Join the driven hub of a robot's forearm to its wrist fork, 137 mm further on. The hub offers a 75 mm spigot 3 mm long, and the fork a 96 mm seat 3 mm deep. Each brings eight M5 screws on an 85 mm circle and, midway between the top two, a slot for a 5 mm dowel at the same radius. A loose coil of cables and air tubes, 62 mm across, twists inside. At the fork's end a 5 mm rubber grommet, 75.4 mm across, has to be squeezed in a recess 4 mm deep. With the heaviest load level, the tube bears about 150 N m of bending at rest, and the drive twists it with 127 N m at peak. 300 a year, in coolant spray.

Screws, not strength, set the wall. At the recessed ends, 96 mm outside and 75 mm inside, the section modulus is about 51,000 mm³ after the threads, so 150 N m gives 3 MPa. But M5 threads on the 85 mm circle need metal on both sides: the 11.5 mm wall leaves 2.5 mm inside them at the recess and 3 mm outside.

Drawn 6061 tube comes close to this shape, so it is turned from that, tapped and reamed in both ends, and anodised against coolant. The 73 mm bore leaves the 62 mm coil free to wind.

Both ends have the same recess, 75 mm across and 4 mm deep. At one end it takes the hub's spigot, at the other it squeezes the 5 mm grommet by 1 mm. The outside, 95.96 mm, fits the fork's seat directly. Each end also has a dowel hole 7 mm deep, so the fork keeps its angle to the hub when the arm is taken apart.

The part in build123d (millimetres):

```python
"""Forearm tube. It lies along x, which counts from the elbow's axis: the hub meets it at 168 and the fork at 305. z is up."""

import math
from dataclasses import dataclass
from build123d import *

ADD = Mode.ADD
CUT = Mode.SUBTRACT
FOREARM = 600
LEAD_IN = 0.5  # at the mouth of seats and reamed holes; this tube's turned edges have 0.4
SNUG = 0.02
SLIP = 0.04
SMALL_DOWEL = (5, 12)
PITCH = {3: 0.5, 4: 0.7, 5: 0.8, 6: 1, 8: 1.25, 10: 1.5, 12: 1, 18: 1, 25: 1.5, 32: 1.5, 36: 1.5}  # fine threads from M12
TAP_DRILL = {3: 2.5, 4: 3.3, 5: 4.2, 6: 5, 8: 6.8, 10: 8.5, 12: 11, 25: 23.5, 32: 30.5, 36: 34.5}
COARSE_M12 = (1.75, 10.2)  # pitch and drill
DRILL_POINT, JIG_POINT = 140, 118
UNIT = {"X": Vector(1, 0, 0), "Y": Vector(0, 1, 0), "Z": Vector(0, 0, 1)}


def point(axis, level, u=0, v=0):
    """u and v are (y, z) across X, (x, z) across Y and (x, y) across Z."""
    return Vector({"X": (level, u, v), "Y": (u, level, v), "Z": (u, v, level)}[axis])


def polar(radius, angle, at=(0, 0)):
    return at[0] + radius * math.cos(math.radians(angle)), at[1] + radius * math.sin(math.radians(angle))


def bolt_circle(count, d, start=0, at=(0, 0)):
    return [polar(d / 2, start + 360 * k / count, at) for k in range(count)]


def facing(way, level, u=0, v=0):
    """A place on a face, with its z along way."""
    axis = way[1]
    return Plane(point(axis, level, u, v), UNIT["Y" if axis == "X" else "X"], UNIT[axis] * int(way[0] + "1")).location


@dataclass(frozen=True)
class Holes:
    """Like holes in the face that looks along way. kind: drilled, blind, tapped, tapped through, reamed, seat (H7), recess or slot."""

    way: str
    level: float
    spots: list
    d: float
    depth: float
    kind: str = "drilled"
    sink: tuple = (0, 0)  # counterbore: diameter, depth
    above: float = 0  # metal that stands over the face there
    frame: Location = Location()
    on: float = 0  # the tap's drill goes on so deep, as a way for grease
    about: tuple = (0, 0)  # the pilot that a slot points at: its dowel clocks the piece, and doesn't centre it
    coarse: bool = False  # the thread of an M12 screw

    @property
    def pitch(self):
        return COARSE_M12[0] if self.coarse else PITCH.get(self.d, 0)

    @property
    def places(self):
        return [self.frame * facing(self.way, self.level, *spot) for spot in self.spots]

    @property
    def drilled_depth(self):
        return self.on or self.depth + {"tapped": 3 * self.pitch, "blind": 0}.get(self.kind, 1.5)

    @property
    def floor(self):
        return self.level - int(self.way[0] + "1") * self.depth

    @property
    def drill_d(self):
        if "tapped" in self.kind:
            return COARSE_M12[1] if self.coarse else TAP_DRILL[self.d]
        return self.d - 0.2 if self.kind == "reamed" else self.d

    def profile(self):
        r, top = self.d / 2, self.above
        if self.sink[0]:
            mouth = [(self.sink[0] / 2, top), (self.sink[0] / 2, -self.sink[1]), (r, -self.sink[1])]
        elif self.kind in ("seat", "reamed"):
            mouth = [(r + LEAD_IN, 0), (r, -LEAD_IN)]
        else:
            mouth = [(r, top)]
        floor = [(0, -self.depth)]
        if self.kind in ("tapped", "reamed", "blind"):
            core = self.drill_d / 2
            tip = self.drilled_depth + core / math.tan(math.radians((JIG_POINT if self.kind == "blind" else DRILL_POINT) / 2))
            floor = [(core, -self.depth), (core, -self.drilled_depth)] * (core < r) + [(0, -tip)]
        return [(0, mouth[0][1]), *mouth, (r, -self.depth), *floor]


TUBE_D = 96
TUBE_BORE = 73
TUBE_SPIGOT = 75
HUB_END = 168
WRIST_BACK = -298
TUBE_END, TUBE_RECESS = FOREARM + WRIST_BACK + 3, 4
TUBE_BOLTS = bolt_circle(8, 85, 22.5)
TUBE_TAPS = [Holes(way, x, TUBE_BOLTS, 5, 12, "tapped") for way, x in (("-X", HUB_END), ("+X", TUBE_END))]
TUBE_DOWEL_HOLES = [Holes(taps.way, taps.level, [polar(math.hypot(*TUBE_BOLTS[0]), 90)], SMALL_DOWEL[0], 7, "reamed") for taps in TUBE_TAPS]


def outline(points, radii=None):
    """A closed outline; radii rounds the corners that it names by their number."""
    with BuildSketch() as sketch:
        Polygon(*points, align=None)
        for k, radius in (radii or {}).items():
            fillet(sketch.vertices().sort_by_distance((*points[k], 0))[0], radius)
    return sketch.sketch


def prism(sketch, axis, start, end, mode=ADD, taper=0, frame=Location()):
    """Extrudes the sketch along an axis, from one level to another."""
    plane = {"X": Plane.YZ.offset(start), "Y": Plane.XZ.offset(-start), "Z": Plane.XY.offset(start)}[axis]
    way = (frame * Pos(UNIT[axis] * (end - start))).position - frame.position
    faces = [frame * plane.location * face for face in sketch.faces()]
    faces = [face if face.normal_at().dot(way) > 0 else -face for face in faces]
    return extrude(faces, abs(end - start), taper=taper, mode=mode)


def turned(profile, axis="Z", at=(0, 0), mode=ADD, radii=None):
    """Revolves a profile of (radius, level) about an axis."""
    origin, radial = point(axis, 0, *at), UNIT["Y" if axis == "X" else "X"]
    plane = Plane(origin, radial, radial.cross(UNIT[axis]))
    return revolve(plane * outline(profile, radii).face(), Axis(origin, UNIT[axis]), mode=mode)


def stepped(outside, inside=0):
    """A profile from steps: (level, diameter, level, diameter, ..., level), and a bore or its steps the same way."""
    inside = inside if isinstance(inside, tuple) else (outside[0], inside, outside[-1])
    side = lambda s: [(s[k] / 2, s[k + j]) for k in range(1, len(s), 2) for j in (-1, 1)]
    return side(outside) + side(inside)[::-1]


def broken(profile, size=LEAD_IN):
    """The profile with its square outside corners chamfered."""
    ring = [Vector(p) for p in profile]
    hand = sum(a.cross(b).Z for a, b in zip(ring, ring[1:] + ring[:1]))
    out = []
    for a, b, c in zip(ring[-1:] + ring, ring, ring[1:] + ring[:1]):
        back, on = a - b, c - b
        if b.X > 0 and abs(back.dot(on)) < 1e-6 and on.cross(back).Z * hand > 0 and min(back.length, on.length) > 2.1 * size:
            out += [b + back.normalized() * size, b + on.normalized() * size]
        else:
            out.append(b)
    return [(p.X, p.Y) for p in out]


def slot_outlines(holes):
    sketches = []
    for u, v in holes.spots:
        with BuildSketch() as sketch:
            with Locations((u, v)):
                SlotCenterToCenter(2, holes.d + SNUG, rotation=math.degrees(math.atan2(v - holes.about[1], u - holes.about[0])))
        sketches.append(sketch.sketch)
    return sketches


def drill(*groups):
    for holes in groups:
        if holes.kind == "slot":
            for slot in slot_outlines(holes):
                prism(slot, holes.way[1], holes.level, holes.floor, CUT)
        else:
            tool = turned(holes.profile(), mode=Mode.PRIVATE).solid()
            add([tool.moved(place) for place in holes.places], mode=CUT)


TUBE_PROFILE = broken(stepped((HUB_END, TUBE_D - SLIP, TUBE_END), (HUB_END, TUBE_SPIGOT, HUB_END + TUBE_RECESS, TUBE_BORE, TUBE_END - TUBE_RECESS, TUBE_SPIGOT, TUBE_END)), 0.4)

with BuildPart() as forearm:
    turned(TUBE_PROFILE, "X")
    drill(*TUBE_TAPS, *TUBE_DOWEL_HOLES)

result = forearm.part
```
